Inside a conveyor roller, a coil spring sits round a hexagon axle. Pushing the axle squeezes the spring between a washer and a bearing. A separate part must end that travel, so that the coils never close up.

- The washer and the bearing's face are 30 mm apart at rest. The travel must end after 12.7 mm.
- The axle is 12.8 mm across its corners and slides through.
- The spring's inside diameter is 16.4 mm, and it should be kept off the axle over at least half its length.
- The bearing's face is a ring from 13.6 to 20.6 mm across. The washer's bore is 13 mm.
- A hard push with a screwdriver may reach 100 N.
- Water can get in, and nobody will grease it.
- Quantity: 12,000 a year.

The free space is a ring between the axle's corners and the spring, so a short piece of tube fits it. Stock 304 tube, 15.88 mm outside with a 1.2 mm wall, leaves 0.65 mm over the corners and 0.5 mm inside the spring, both on diameter. It slides freely and keeps the coils around it off the axle.

The length does the stopping: 30 − 12.7 = 17.3 mm. When the washer has moved that far, the sleeve is shut between it and the bearing, and the push goes through the sleeve instead of the coils.

Its end lands on the bearing's ring between 13.6 and 15.9 mm across, outside the mouth of the bore. The wall's 55 mm² carries 100 N at under 2 MPa.

It needs no fastening, because the washer and the bearing keep it in. Sawing against a stop sets the length, and tumbling removes burrs that could catch the spring.

CAD program (CadQuery, mm):

```python
"""Stop sleeve."""

import cadquery as cq

STROKE = 12.7  # takes the pressed end inside the bearing nose
SPRING_FITTED = 30
SLEEVE_D, SLEEVE_WALL, SLEEVE_L = 15.88, 1.2, SPRING_FITTED - STROKE  # 5/8 in tube: guides the spring and ends the stroke

result = (
    cq.Workplane("XY")
    .circle(SLEEVE_D / 2)
    .circle(SLEEVE_D / 2 - SLEEVE_WALL)
    .extrude(-SLEEVE_L)
)
```
